This part carries sound from a gramophone's tone arm down into its horn. Take the arm's upright axis as the datum.

- Below is the horn's roof, 0.4 mm galvanised sheet with a 23 mm hole. It slopes at 8 degrees.
- Above is a level brass flange, 36 mm across and 2.5 mm thick, with a 23 mm hole. A foam washer presses on it lightly.
- The distance from roof to flange, along the axis, is 38.8 mm.
- Both joints must be airtight and the bore free of steps.
- The horn's roof must carry the weight, so keep the part light.

It is hidden inside the case, in dry air. 3,000 a year.

Both holes are 23 mm, so the bore is too, and the air meets no step. Stock brass tube of 25 x 1 mm gives that bore without machining and solders well to both the galvanised roof and the brass flange.

The lower end is cut at 8 degrees to sit flat on the sloping roof. The tube is 38.8 mm long on its axis, about 37 mm on the short side and 40.5 mm on the long side. The upper end is square.

The 1 mm wall gives each joint a ring of about 75 mm² to solder, ample for a part that only bears a foam washer's pressure. The piece weighs about 25 g.

Sawing is the only operation: one square cut and one mitred cut. It stays unplated, since it is out of sight and must take solder.

The model, in CadQuery:

```python
"""Throat."""

from math import cos, radians, tan
import cadquery as cq

ARM_AT = (-108, -112)
ARM_BASE_FOOT = 80
SEAL_T = 4
SEAL_SQUEEZE = 1
HORN_T = 0.4
HORN_ROOF = 50.5
HORN_SLOPE = 8
THROAT_D, THROAT_WALL, THROAT_FLANGE_T = 25, 1, 2.5
THROAT_FOOT = HORN_ROOF + ARM_AT[0] * tan(radians(HORN_SLOPE)) + HORN_T / cos(radians(HORN_SLOPE))
THROAT_L = ARM_BASE_FOOT - SEAL_T + SEAL_SQUEEZE - THROAT_FLANGE_T - THROAT_FOOT

below_horn = (
    cq.Workplane("XY")
    .box(4 * THROAT_D, 4 * THROAT_D, 2 * THROAT_D, centered=(True, True, False))
    .translate((0, 0, -2 * THROAT_D))
    .rotate((0, 0, 0), (0, 1, 0), -HORN_SLOPE)
)

throat = (
    cq.Workplane("XY", origin=(0, 0, -THROAT_D))
    .circle(THROAT_D / 2)
    .circle(THROAT_D / 2 - THROAT_WALL)
    .extrude(THROAT_L + THROAT_D)
    .cut(below_horn)
)

result = throat
```
